On a humanoid robot, the head is carried on one side only, by an upright between the nodding joint and the deck that holds camera and helmet. Datum is the nodding axis, x forward, z up. The joint's output is 42 mm across, with six M3 threads on a 28 mm circle starting at x, a 3 mm dowel at 30 degrees and a 17.97 mm cable tube that stands out 3 mm. The deck's underside lies at z = 88 mm, and its two M3 screws come down at x = -27 and -3. A 3.2 mm cable leaves the tube on the outer side and must cross back to the inner side below the deck. A visitor may push the crown, 139 mm above the axis, sideways with 160 N. Twenty a year.

Joint face and deck are at right angles, and the deck's screws sit 15 mm behind the axis. A flat plate that leans back by that much joins them without a bend. I cut it by laser from 6 mm aluminium and mill the bore, the holes and the top edge.

The plate is 42 mm wide, like the output. A window 22 mm wide and 42 high lets the cable through and leaves two struts, together 20 mm wide. The sideways push bends them most at the window's lower end: 160 × (139 - 36) = 16,500 N·mm on 20 × 6² / 6 = 120 mm³ gives 137 MPa, about half of what 6061-T6 yields at. A thinner plate would lose that margin quickly.

The 18 mm bore centres on the cable tube. The M3 threads go 8 mm down into the top edge, which has 18 mm of solid metal above the window.

The part in build123d (millimetres):

```python
"""Head post."""

import math
from collections import namedtuple
from functools import cache
from build123d import *

CHAMFER = 0.4  # lead-in of bores and spigots
DOWEL_LONG, DOWEL_IN, DOWEL_PLAY = 12, 7, 0.02  # a dowel is pressed so far into one piece, and slides in the other
PITCH = {1.6: 0.35, 2: 0.4, 2.5: 0.45, 3: 0.5, 4: 0.7, 5: 0.8, 6: 1.0, 8: 1.25}  # ISO coarse threads
CLEARANCE = {1.6: 1.8, 2: 2.4, 2.5: 2.9, 3: 3.4, 4: 4.5, 5: 5.5, 6: 6.6, 8: 9.0}  # ISO 273, medium
SUNK_HEAD = 2.24  # ISO 10642: head diameter over thread diameter
DRILL_POINT = 0.18  # height of a 140 degree point over its diameter
Y = Vector(0, 1, 0)
Z = Vector(0, 0, 1)


def sin(degrees):
    return math.sin(math.radians(degrees))


def cos(degrees):
    return math.cos(math.radians(degrees))


def polar(r, angle, z=0.0):
    return Vector(r * cos(angle), r * sin(angle), z)


def bolt_circle(d, count, first=0.0, z=0.0):
    return [polar(d / 2, first + 360 * k / count, z) for k in range(count)]


def facing(origin, z_dir):
    return Plane(origin=Vector(origin), z_dir=Vector(z_dir)).location


def rod(start, along, d, length):
    return Solid.make_cylinder(d / 2, length, Plane(origin=Vector(start), z_dir=Vector(along)))


def outline(corners, plane=Plane.XY):
    """A face on a plane from its corners (u, v); a third number rounds that corner."""
    with BuildSketch() as sketch:
        Polygon(*[c[:2] for c in corners], align=None)
        for u, v, radius in (c for c in corners if len(c) == 3):
            fillet(sketch.vertices().sort_by_distance((u, v, 0))[0], radius)
    face = sketch.face()
    return plane * (face if face.normal_at().Z > 0 else -face)


def oblong(x0, x1, y0, y1, radius=0):
    return [(x, y, radius) if radius else (x, y) for x, y in ((x0, y0), (x1, y0), (x1, y1), (x0, y1))]


Bore = namedtuple("Bore", "at along d depth kind through sink")  # kind: drill, tap or ream; sink: countersink diameter


def clear(at, along, screw, depth, sunk=False):
    return Bore(Vector(at), Vector(along), CLEARANCE[screw], depth, "drill", True, SUNK_HEAD * screw + 2 * SINK_BELOW if sunk else 0)


def tapped(at, along, screw, depth, through=False):
    return Bore(Vector(at), Vector(along), screw, depth, "tap", through, 0)


def reamed(at, along, d, depth, through=True):
    return Bore(Vector(at), Vector(along), d, depth, "ream", through, 0)


def dowel_hole(at, along, d, depth=DOWEL_LONG - DOWEL_IN + 1, through=True):
    return reamed(at, along, d + DOWEL_PLAY, depth, through)


SINK_BELOW = 0.2  # a countersunk head lies so far under the face


def drilled_depth(hole):
    return hole.depth + (0 if hole.through or hole.kind == "drill" else 2 * PITCH[hole.d] if hole.kind == "tap" else 1)


def drill(holes):
    """Cuts a list of holes into the piece that is being built."""
    cutters = []
    for hole in holes:
        r, deep = hole.d / 2, drilled_depth(hole)
        core = r - PITCH[hole.d] / 2 if hole.kind == "tap" else r - 0.1 if deep > hole.depth else r
        mouth = [(hole.sink / 2, 0), (r, hole.sink / 2 - r)] if hole.sink else [(r, 0)]
        step = [(core, hole.depth), (core, deep)] if deep > hole.depth else []
        tip = deep if hole.through else deep + 2 * core * DRILL_POINT
        corners = [(0, 0), *mouth, (r, hole.depth), *step, (0, tip)]
        cutter = Solid.revolve(Face(Wire.make_polygon([(a, 0, b) for a, b in corners])), 360, Axis.Z)
        cutters.append(facing(hole.at, hole.along) * cutter)
    if cutters:
        add(cutters, mode=Mode.SUBTRACT)


Brake = namedtuple("Brake", "name d pcd disc torque watts")  # at the joint it holds more than the peak torque
SMALL_BRAKE = Brake("Brake", d=44, pcd=38, disc=34, torque=0.45, watts=5)
Size = namedtuple("Size", "name frame ratio rated peak flange seat rim pcd screw screw_length gear_screw_length nose hub hub_length out out_pcd out_screw dowel dowel_length "
                          "cam pilot plate stator stack coil gap rotor torque rpm amps lead brake")
WRIST = Size("Wrist", frame=14, ratio=80, rated=7.8, peak=23, flange=69, seat=7, rim=4, pcd=62, screw=3, screw_length=16, gear_screw_length=10, nose=55, hub=42, hub_length=7.5, out=24, out_pcd=28, out_screw=3,
             dowel=3, dowel_length=16, cam=4.5, pilot=55, plate=52, stator=50, stack=8, coil=4, gap=35, rotor=26, torque=0.25, rpm=3500, amps=2, lead=1.2, brake=SMALL_BRAKE)
MODULE_SCREWS = 6
OUT_DOWEL = 60
TUBE_HEAD = 18


def lead_in(at, along, d):
    return Solid.make_cone(d / 2 + CHAMFER, d / 2, CHAMFER, Plane(origin=Vector(at), z_dir=Vector(along)))


def seat(x, y, d, thick):
    """Cuts a bore for a pilot that comes from above."""
    add([rod((x, y, 0), Z, d, thick), lead_in((x, y, thick), -Z, d)], mode=Mode.SUBTRACT)


def flat_plate(corners, thick, holes=(), windows=(), bores=(), seats=()):
    """A plate on z = 0. windows: outlines; bores and seats: (x, y, diameter)."""
    with BuildPart() as plate:
        extrude(outline(corners), thick)
        for window in windows:
            extrude(outline(window), thick, mode=Mode.SUBTRACT)
        for x, y, d in bores:
            add(rod((x, y, 0), Z, d, thick), mode=Mode.SUBTRACT)
        for x, y, d in seats:
            seat(x, y, d, thick)
        drill(holes)
    return plate.part


NOD_AHEAD = 15  # the head nods about an axis before the neck's middle, so that the turned chin passes over the neck cover
HEAD_POST_THICK = 6
DECK_Z = 88
DECK_SCREWS = (-12, 12)


def output_holes(m, thick):
    """In an upright plate whose top face looks at the output."""
    return [*(clear(p, -Z, m.out_screw, thick) for p in bolt_circle(m.out_pcd, MODULE_SCREWS, 0, thick)), dowel_hole(polar(m.out_pcd / 2, 90 - OUT_DOWEL, thick), -Z, m.dowel, thick)]


def edge_holes(spots, y, along, thick, screw=5, depth=14):
    return [tapped((x, y, thick / 2), along, screw, depth) for x in spots]


def head_post_holes():
    return output_holes(WRIST, HEAD_POST_THICK) + edge_holes([x - NOD_AHEAD for x in DECK_SCREWS], DECK_Z, -Y, HEAD_POST_THICK, 3, 8)


@cache
def make_head_post():
    """Leans back from the pitch output to the deck. It lies flat, with the nodding axis through its origin: y here is the robot's z, and the face at z = 6 lies on the output."""
    r, middle = WRIST.hub / 2, -NOD_AHEAD / 2
    corners = [(-r, -r, r - 3), (r, -r, r - 3), (r, 0), (r - NOD_AHEAD, DECK_Z), (-r - NOD_AHEAD, DECK_Z), (-r, 0)]
    return flat_plate(corners, HEAD_POST_THICK, head_post_holes(), [oblong(middle - 11, middle + 11, 28, DECK_Z - 18, 8)], seats=[(0, 0, TUBE_HEAD)])


result = make_head_post()
```
